A rack-mounted power supply takes a plug-in network card through a 42 x 21 mm opening in its rear panel; this part holds the card and its socket inside, and 4,000 a year are needed, one per machine. Heights count from the top of a 240 V battery connector, which lies below the opening and carries the part, and depths from the panel's outer face: the opening starts at height 6, the card is 1.6 thick and up to 42 wide with its underside at 8.5, and the socket's ears rest at 8.5 too, with screw holes 31 apart at depth 69, while its body hangs 3.7 lower. Two M3 screws go through the connector at depths 27 and 46, seen from outside 2 mm left of the opening's centre; 25 mm is free each side, the card is pushed in by hand, and the air reaches about 51 °C.

The card needs support below, a stop above and a fixed socket behind it, all in one insulating piece over a battery connector. I mould it in flame-retardant ABS as a tray 46 wide and 70 long, with 2 mm floor and walls.

Six ledges lift the card to 8.5, clear of the two screw heads on the floor. Four lips reach about 2 mm over its edges at 10.5, which leaves a 1.6 card 0.4 of play. Ledges and lips alternate along each side. Under every lip the floor has a window, so that steel standing through it forms the lip and the mould needs no slides.

At the card's level the walls stand 42.2 apart, and the ledges' tops meet them in a sharp corner, so that a 42 card lies flat at 8.5 with 0.1 free each side. I leave off the 0.8 radius that the feet of walls and ledges have, because it would leave only about 40.7 flat here. A 42 card would ride up about 0.37 on it, which would take nearly all of the 0.4 play under the lips and hold the card too high for the socket. Two bosses carry the socket's ears, with 2.4 pilot holes 7.5 deep for tapping screws; the socket's body then hangs 2.8 above the floor. The connector's own screws pass through 3.4 holes and hold the tray as well.

CAD program (FreeCAD, mm):

```python
"""Card guide. A tray behind the card slot; it shares the screws of the battery connector under it"""

import math
import FreeCAD as App
import Part
from FreeCAD import Vector


def grid(xs, ys):
    return tuple((x, y) for x in xs for y in ys)


CLEAR = {2: 2.4, 2.5: 2.9, 3: 3.4, 4: 4.5, 5: 5.5}  # clearance holes
MODULE_COVER_AT = (187.5, 43.5)
MODULE_PORT_AT = (186, MODULE_COVER_AT[1])
SLOT_AT = (188, 68)
SLOT_WINDOW = (42, 21)
GUIDE_L, GUIDE_FROM, GUIDE_WALL = 70, 5, 2  # the card guide, from the panel's outer face
CARD_Z = 8.5
CARD_SOCKET_Y = 69
CARD_SOCKET_SCREWS = 31
LEDGE_SPOTS, LEDGE = grid((-20, 20), (8, 32, 56)), (4, 1.5)
LIP_SPOTS, LIP, LIP_WINDOW, LIP_Z = grid((-19.5, 19.5), (20, 44)), (3, 8, 1.5), (3.8, 9), CARD_Z + 2
PORT_HOLES = (22, 41)
PORT_SETBACK = 5  # the battery connector's mouth, behind the panel's outer face
DRAFT = 1
ROOT_R = 0.8
RIB_DRAFT = 0.6
BOSS_D = 5.8
PILOT_D = 2.4


def across(pitch, at=(0, 0)):
    return [(at[0] - pitch / 2, at[1]), (at[0] + pitch / 2, at[1])]


def line(x1, y1, x2, y2, z):
    return Part.makeLine(Vector(x1, y1, z), Vector(x2, y2, z))


def arc(x, y, z, r, start, end):
    return Part.makeCircle(r, Vector(x, y, z), Vector(0, 0, 1), start, end)


def rectangle(length, width, z, inset):
    x, y = length / 2 - inset, width / 2 - inset
    return Part.makePolygon([Vector(-x, -y, z), Vector(x, -y, z), Vector(x, y, z), Vector(-x, y, z), Vector(-x, -y, z)])


def slot(length, width, z, inset):
    c, r = (length - width) / 2, width / 2 - inset
    return Part.Wire([
        line(-c, -r, c, -r, z),
        arc(c, 0, z, r, -90, 90),
        line(c, r, -c, r, z),
        arc(-c, 0, z, r, 90, 270),
    ])


def rounded_rectangle(length, width, z, inset):
    x, y, r = length / 2 - inset, width / 2 - inset, ROOT_R - inset
    cx, cy = x - r, y - r
    return Part.Wire([
        line(-cx, -y, cx, -y, z),
        arc(cx, -cy, z, r, 270, 360),
        line(x, -cy, x, cy, z),
        arc(cx, cy, z, r, 0, 90),
        line(cx, y, -cx, y, z),
        arc(-cx, cy, z, r, 90, 180),
        line(-x, cy, -x, -cy, z),
        arc(-cx, -cy, z, r, 180, 270),
    ])


def drafted(profile, size, z, height, spots):
    """Prisms on the spots, narrower towards the top"""
    inset = height * math.tan(math.radians(DRAFT))
    prism = Part.makeLoft([profile(*size, z, 0), profile(*size, z + height, inset)], True, True)
    return [prism.translated(Vector(x, y, 0)) for x, y in spots]


def is_inside(edge):
    """Edges at the foot of the walls and ledges, and up the ledges' sides at the walls; their tops stay sharp there, so that the card lies flat"""
    c = edge.CenterOfMass
    x = abs(c.x)
    if not GUIDE_FROM + 0.5 < c.y < GUIDE_FROM + GUIDE_L - 0.5 or x > wide / 2 + 0.5:
        return False
    return c.z < GUIDE_WALL + 0.01 or (c.z < CARD_Z - 0.01 and x > wide / 2 - 0.1)


wide, bosses = SLOT_WINDOW[0], across(CARD_SOCKET_SCREWS, (0, CARD_SOCKET_Y))

guide = Part.makeBox(wide + 2 * GUIDE_WALL, GUIDE_L, GUIDE_WALL, Vector(-wide / 2 - GUIDE_WALL, GUIDE_FROM, 0))
walls = drafted(rectangle, (GUIDE_WALL, GUIDE_L), GUIDE_WALL, LIP_Z + LIP[2] - GUIDE_WALL,
                across(wide + GUIDE_WALL, (0, GUIDE_FROM + GUIDE_L / 2)))
guide = guide.multiFuse(walls).removeSplitter()

# ledges under the card
ledges = drafted(slot, LEDGE, GUIDE_WALL, CARD_Z - GUIDE_WALL, LEDGE_SPOTS)
guide = guide.multiFuse(ledges).removeSplitter()
guide = guide.makeFillet(ROOT_R, [e for e in guide.Edges if is_inside(e)])

# screw bosses
boss_feet = [Vector(x, y, GUIDE_WALL) for x, y in bosses]
guide = guide.multiFuse([
    Part.makeCone(BOSS_D / 2 + 0.1, BOSS_D / 2, CARD_Z - GUIDE_WALL, foot) for foot in boss_feet
]).removeSplitter()
guide = guide.makeFillet(ROOT_R, [
    e for e in guide.Edges if any((e.CenterOfMass - foot).Length < 0.01 for foot in boss_feet)
])

pilot_depth = CARD_Z - GUIDE_WALL / 2
pilot_end_r = PILOT_D / 2 - pilot_depth * math.tan(math.radians(RIB_DRAFT))
for x, y in bosses:
    guide = guide.cut(Part.makeCone(pilot_end_r, PILOT_D / 2, pilot_depth, Vector(x, y, GUIDE_WALL / 2)))

# windows for the lips' steel
for window in drafted(rounded_rectangle, LIP_WINDOW, 0, LIP_Z, LIP_SPOTS):
    guide = guide.cut(window)

# lips over the card
lips = [
    Part.makeBox(*LIP, Vector(x + math.copysign(1, x) - LIP[0] / 2, y - LIP[1] / 2, LIP_Z)) for x, y in LIP_SPOTS
]
guide = guide.multiFuse(lips).removeSplitter()

for y in PORT_HOLES:
    at = Vector(MODULE_PORT_AT[0] - SLOT_AT[0], PORT_SETBACK + y, -1)
    guide = guide.cut(Part.makeCylinder(CLEAR[3] / 2, GUIDE_WALL + 2, at))

result = guide
Part.show(result)
```
